- Fixes a desktop robot arm to a table and holds the servo that turns it. Datum: table top and vertical servo axis.
- Servo, output up: 24.7 mm wide, from 10.1 in front of the axis to 35.1 behind, heights 30.2 to 62.2. Ridges stand out from it: on top 14 wide, from 8.3 to 35.1 behind, up to 63.3; underneath 18.2 wide, from 17 to 29.5 behind, down to 28.5. Tapping screws of 2 mm, 6 long, 10.25 to each side: 29 behind the axis from above, 32.8 behind from below. Its cable arrives underneath, from the rear.
- The turning part sweeps round the front above height 18.7. Its upper cheek starts at 64.9, with a 12 mm hub radius and flanks closing 6° a side. Stop it between 110 and 115° each way.
- A strap drops over the rear housing down to height 38.3. It is 35.5 wide inside, with 2 mm side screws 49.8 behind, 48 high.
- Loads: 3.3 N m tilting, 2.94 N m turning.
- Clamps or M5 socket screws; table area 100 × 130.
- Indoors; 1,000 a year.

The base must grip a servo, stay under a sweeping part and stand firm. I print it in PLA, on its back, so that the servo pocket and the cable tunnel open upward.

The feet spread to 111 × 86.5 mm. Their tops lie at 17.4 mm, 1.3 mm under the turning part. Four 5.5 mm holes have counterbores 6 mm deep, which sink the 5 mm M5 heads below that sweep.

The pocket has 0.2 mm of play a side and holds the servo's rear end between its side walls. The screws pass a 1.8 mm floor, which leaves about 4 mm of thread in the servo case.

Two lugs of 6 mm diameter meet the upper cheek's flank at 113°. The contact force acts 11.5 mm from the axis, so a stalled servo presses with 2.94 / 0.0115 = 256 N. That pushes the lug mainly into the pocket's roof behind it.

The model, in build123d:

```python
"""Base."""

import math
from build123d import *

PAN_Z = 46.6
THROUGH = 60  # length of a cut that runs out of its piece
SERVO_NOSE, SERVO_TAIL, SERVO_WIDTH = -10.1, 35.1, 24.7
COVER_TOP = 15.6
COVER_BOTTOM = -16.4
TOP_RIDGE_Z, TOP_RIDGE_WIDTH = 16.7, 14
REAR_RIDGE_Z, REAR_RIDGE_WIDTH, REAR_RIDGE_X = -18.1, 18.2, (17, 29.5)
FIXING_Y = 10.25
FIXING_TOP = 29
FIXING_REAR = 32.8
HORN_FACE = 18.3
M2_HOLE, M2_SINK, M2_FLOOR = 2.2, 4.2, 1.8  # leaves two diameters of thread in the plastic
M2_PILOT, M2_DEPTH = 1.6, 5.5
FIT = 0.2
LEAD_IN = 0.5
STOP_PLAY = 0.1  # at a face that a part is pushed up to
PAN_STOP = 113
TREAD, FOOT_TOP, FOOT_R = 2.4, 17.4, 2
BASE_BACK, TOWER_FRONT, LEDGE_Z, TOWER_TOP = 61.2, 20, 38.3, 72
FOOT_PLAN = (TOWER_FRONT, 14.5), (-8, 14.5), (-25.3, 23.5), (-25.3, 32.5), (14.6, 55.5), (24, 55.5), (45.7, 43.5), (BASE_BACK, 43.5)
TREAD_Y, TREAD_WIDTH = (17.5, 25.3, 33.1, 40.9, 48.7, 55), 1.6
FOOT_BOLTS, BOLT_D, BOLT_SINK = ((-18.3, 28.4), (52, 33)), 5.5, (9.5, 6)  # counterbores sink ISO 4762 M5 heads under the turning part's sweep
GRID_START, GRID_A, GRID_B, GRID_HOLE, GRID_R = Vector(-9.3, 33), Vector(9.6, 5.3), Vector(7.6, -4), 0.46, 0.6
GRID_ROWS = range(0, 4), range(-1, 4), range(-1, 4), range(0, 4), range(1, 3)
TOWER_CREASE, TOWER_HALF, TOWER_R, HEAD_HALF = 38.3, 21.5, 1.5, 17.5
TOWER_PLAN = (TOWER_FRONT, 10.3), (24.9, 12.5), (TOWER_CREASE, TOWER_HALF), (BASE_BACK, TOWER_HALF)
HEAD_PLAN, NOSE_R = ((14.8, 5.6), (32.3, HEAD_HALF), (BASE_BACK, HEAD_HALF)), 8
TUNNEL_PLAN, TUNNEL_Z = ((19, 9), (26, 9), (29, 11.3), (62, 11.3)), (10, 26)
SHAFT_X, SHAFT_D, SHAFT_MOUTH = 45.5, 11, 16
STOP_LUG_R, STOP_LUG_ALONG = 3, 11.5  # two lugs on the nose stop the turning part's upper cheek short of the servo's plugs and wires
POCKET_LIP = 27  # the pocket's side walls start here, where they are two beads thick
POCKET_VENT = 6  # from the servo's pocket to the tunnel
HOLDER_SCREW_X = 49.8
HOLDER_SCREW_Z = 48
YOKE_R = 12
YOKE_FLARE = (-41, -16)
YOKE_NECK = 10.4
YOKE_FLANK = math.degrees(math.atan2(YOKE_NECK, YOKE_FLARE[1]) - math.acos(YOKE_R / math.hypot(YOKE_NECK, YOKE_FLARE[1])))  # the way that a cheek's flank faces
SERVO_1 = Plane((0, 0, PAN_Z), (1, 0, 0), (0, 0, 1)).location
FLIP = Rot(180, 0, 0)
UP = (Align.CENTER, Align.CENTER, Align.MIN)
DOWN = (Align.CENTER, Align.CENTER, Align.MAX)


def both_sides(half):
    """A closed outline from its half at +y."""
    return [*half, *[(x, -y) for x, y in reversed(half) if y]]


def teardrop(d, point):
    """A hole that prints without support, its point at that angle; round if there is none."""
    with BuildSketch() as shape:
        Circle(d / 2)
        if point is not None:
            Rectangle(d / 2, d / 2, rotation=point - 45, align=(Align.MIN, Align.MIN))
    return shape.sketch


def screw_hole(d, sink, floor, point):
    """A counterbored hole that runs up from the clamped face at z = 0."""
    with BuildPart() as hole:
        Cylinder(d / 2, floor, align=UP)
        extrude(Pos(0, 0, floor) * teardrop(sink, point), THROUGH / 2)
    return hole.part


def fixing_places(rear=True):
    """Where the tapping screws meet the servo's covers, z pointing out."""
    top = [Pos(FIXING_TOP, y, COVER_TOP + FIT) for y in (FIXING_Y, -FIXING_Y)]
    return top + [Pos(FIXING_REAR, y, COVER_BOTTOM - FIT) * FLIP for y in (FIXING_Y, -FIXING_Y) if rear]


def fixing_holes(point, rear=True):
    with BuildPart() as holes:
        for k, place in enumerate(fixing_places(rear)):
            with Locations(place):
                add(screw_hole(M2_HOLE, M2_SINK, M2_FLOOR, point if k < 2 or point is None else -point))
    return holes.part


def servo_outline(play, rear_ridge=True):
    """The corners (y, z) of the servo seen from its tail, with play all round."""
    side, top, rear = SERVO_WIDTH / 2 + play, TOP_RIDGE_WIDTH / 2 + play, REAR_RIDGE_WIDTH / 2 + play
    half = [(top, TOP_RIDGE_Z + play), (top, COVER_TOP + play), (side, COVER_TOP + play), (side, COVER_BOTTOM - play)]
    if rear_ridge:
        half += [(rear, COVER_BOTTOM - play), (rear, REAR_RIDGE_Z - play)]
    return [*half, *[(-y, z) for y, z in reversed(half)]]


def servo_section(play, rear_ridge=True):
    with BuildSketch(Plane.YZ) as section:
        Polygon(*servo_outline(play, rear_ridge), align=None)
    return section.sketch


def servo_mouth(x, way=1, slope=0):
    """The lead-in of a pocket whose rim lies at x, and moves by slope for each mm of y; way: along x, into the pocket."""
    rims = [Wire.make_polygon([(x + way * depth + slope * y, y, z) for y, z in servo_outline(FIT + LEAD_IN - depth)]) for depth in (-LEAD_IN, LEAD_IN)]
    with BuildPart() as mouth:
        loft([Face(rim) for rim in rims], ruled=True)
    return mouth.part


def servo_pocket(mouth):
    """The room for a servo that slides in tail first, with a lead-in at x = mouth."""
    with BuildPart() as pocket:
        extrude(Pos(SERVO_TAIL, 0, 0) * servo_section(FIT, False), SERVO_TAIL - SERVO_NOSE, (-1, 0, 0))
        extrude(Pos(REAR_RIDGE_X[1] + FIT, 0, 0) * servo_section(FIT), SERVO_TAIL - SERVO_NOSE, (-1, 0, 0))
        if mouth is not None:
            add(servo_mouth(mouth))
    return pocket.part


def holder_screw_places(y):
    return [Plane((HOLDER_SCREW_X, side * y, HOLDER_SCREW_Z), (0, 0, 1), (0, side, 0)).location for side in (1, -1)]


with BuildPart() as base:
    with BuildSketch(Plane.XY.offset(TREAD)) as feet:
        Polygon(*both_sides(FOOT_PLAN), align=None)
        fillet(feet.vertices().filter_by(lambda v: v.X != TOWER_FRONT), FOOT_R + 1)
    extrude(amount=FOOT_TOP - TREAD)
    fillet(base.edges().group_by(Axis.Z)[-1].filter_by(lambda e: abs(e.center().Y) > 1), FOOT_R)
    with BuildSketch(Plane.XY.offset(TREAD)) as grid:  # parallelogram holes
        for row, columns in enumerate(GRID_ROWS):
            for column in columns:
                centre = GRID_START + GRID_A * column + GRID_B * row
                corners = [centre + (GRID_A * a + GRID_B * b) * GRID_HOLE / 2 for a, b in ((1, 1), (1, -1), (-1, -1), (-1, 1))]
                Polygon(*corners, align=None)
        fillet(grid.vertices(), GRID_R)
        mirror(about=Plane.XZ)
    extrude(amount=FOOT_TOP, mode=Mode.SUBTRACT)
    with BuildSketch():  # treads
        with Locations([(0, side * y) for y in TREAD_Y for side in (1, -1)]):
            Rectangle(3 * THROUGH, TREAD_WIDTH)
        add(feet.sketch_local, mode=Mode.INTERSECT)
    extrude(amount=TREAD)
    with BuildSketch(Plane.XY.offset(TREAD)) as tower:
        Polygon(*both_sides(TOWER_PLAN), align=None)
        fillet(tower.vertices().group_by(Axis.X)[-1], TOWER_R)
    extrude(amount=LEDGE_Z - TREAD)
    with BuildSketch(Plane.XY.offset(LEDGE_Z)) as head:
        Polygon(*both_sides(HEAD_PLAN), align=None)
        fillet(head.vertices().group_by(Axis.X)[0], NOSE_R)
        fillet(head.vertices().group_by(Axis.X)[-1], FOOT_R)
    extrude(amount=TOWER_TOP - LEDGE_Z)
    chamfer(base.edges().group_by(Axis.Z)[-1], 2 * LEAD_IN)
    lug = Vector(YOKE_R + STOP_LUG_R, STOP_LUG_ALONG).rotate(Axis.Z, YOKE_FLANK - PAN_STOP)
    with Locations([(lug.X, side * lug.Y, PAN_Z + HORN_FACE) for side in (1, -1)]):
        Cylinder(STOP_LUG_R, TOWER_TOP - 3 * LEAD_IN - PAN_Z - HORN_FACE, align=UP)
    with BuildSketch(Plane.XY.offset(TUNNEL_Z[0])):  # cable tunnel
        Polygon(*both_sides(TUNNEL_PLAN), align=None)
    extrude(amount=TUNNEL_Z[1] - TUNNEL_Z[0], mode=Mode.SUBTRACT)
    extrude(Pos(SHAFT_X, 0, TUNNEL_Z[1]) * teardrop(SHAFT_D, 180), THROUGH, mode=Mode.SUBTRACT)
    flare = (SHAFT_MOUTH - SHAFT_D) / 2
    loft([Pos(SHAFT_X, 0, TOWER_TOP - flare) * teardrop(SHAFT_D, 180), Pos(SHAFT_X, 0, TOWER_TOP) * teardrop(SHAFT_MOUTH, 180)], mode=Mode.SUBTRACT)
    with Locations(SERVO_1 * Pos(STOP_PLAY, 0, 0)):  # with play at the tail, where the pocket ends on a whole layer
        add(servo_pocket(HEAD_PLAN[0][0]), mode=Mode.SUBTRACT)
        add(split(servo_pocket(TOWER_FRONT), Plane.XY, Keep.BOTTOM, Mode.PRIVATE), mode=Mode.SUBTRACT)
    with Locations((POCKET_LIP, 0, PAN_Z + COVER_BOTTOM - FIT)):
        Box(THROUGH, 2 * HEAD_HALF, COVER_TOP - COVER_BOTTOM + 2 * FIT, align=(Align.MAX, Align.CENTER, Align.MIN), mode=Mode.SUBTRACT)
    with Locations(SERVO_1):
        add(fixing_holes(180), mode=Mode.SUBTRACT)
    extrude(Pos(FIXING_REAR, 0, TUNNEL_Z[1]) * teardrop(POCKET_VENT, 180), PAN_Z - TUNNEL_Z[1], mode=Mode.SUBTRACT)
    with Locations([(x, side * y, FOOT_TOP) for x, y in FOOT_BOLTS for side in (1, -1)]):
        CounterBoreHole(BOLT_D / 2, BOLT_SINK[0] / 2, BOLT_SINK[1], 2 * FOOT_TOP)
    with Locations(holder_screw_places(HEAD_HALF)):
        Cylinder(M2_PILOT / 2, M2_DEPTH, align=DOWN, mode=Mode.SUBTRACT)

result = base.part
```
